- Sits on an alternator's shaft between the front bearing and the fan, and passes the pulley nut's clamp to the bearing's inner ring.
- Distances run forward from the bearing's front face.
- Bearing 6203: inner ring 17 mm bore, 24.4 mm outside. The seal and outer ring beside it must not be touched.
- Fan: a 1.2 mm sheet disc with its rear face at 21.8 mm, backed in front by a 32 mm pulley hub.
- Shaft: 16.96 mm, but 17.01 mm over the last 1 mm before the bearing.
- Housing: a fixed 31 mm opening surrounds the shaft from 0 to 3.5 mm.
- Load: an M16 nut at 50 N m, about 15,600 N of clamp. Everything clamped turns together, at up to 7,200 rpm.
- Dust and splashed water reach it.
- We need 20,000 a year.

The nut's 15,600 N has to reach the inner ring and nothing else. The spacer is therefore 28 mm outside for most of its 21.8 mm length, and a 2 mm bevel brings the bearing end down to 24 mm, just inside the ring's 24.4 mm. Left at 28 mm, it would rub on the seal.

That end is the weakest section: 15,600 N over 225 mm² is 69 MPa, light work for steel. The full 28 mm at the other end supports the thin fan disc against the pulley's hub. It also fills the housing's opening to within 1.5 mm a side, which leaves dust a narrow way to the bearing.

A round part with two parallel faces is lathe work. Free-cutting steel tube needs little boring and breaks its chips cleanly; zinc plating keeps off rust. The 17 mm bore slides along the shaft with 0.04 mm of play and grips by 0.01 mm on the last millimetre.

The model, in build123d:

```python
"""Front spacer. Its bevelled end bears on the inner ring alone.

Z runs rearward from the fan's rear face, so the bearing's front face is at Z = 21.8.
FRONT_BEARING_Z and FAN_Z, the front faces of bearing and fan, are measured rearward from the front housing's face.
"""

from build123d import *

FRONT_BEARING, FRONT_BEARING_Z = (17, 40, 12, 24.4), 5
FAN_Z = -18
FAN_T = 1.2
SPACER_D, SPACER_NECK_D = 28, 24
UP = (Align.CENTER, Align.CENTER, Align.MIN)
SPACER_L = FRONT_BEARING_Z - FAN_Z - FAN_T

with BuildPart() as spacer:
    Cylinder(SPACER_D / 2, SPACER_L, align=UP)
    chamfer(spacer.edges().sort_by(Axis.Z)[-1], (SPACER_D - SPACER_NECK_D) / 2)
    Hole(FRONT_BEARING[0] / 2)

result = spacer.part
```
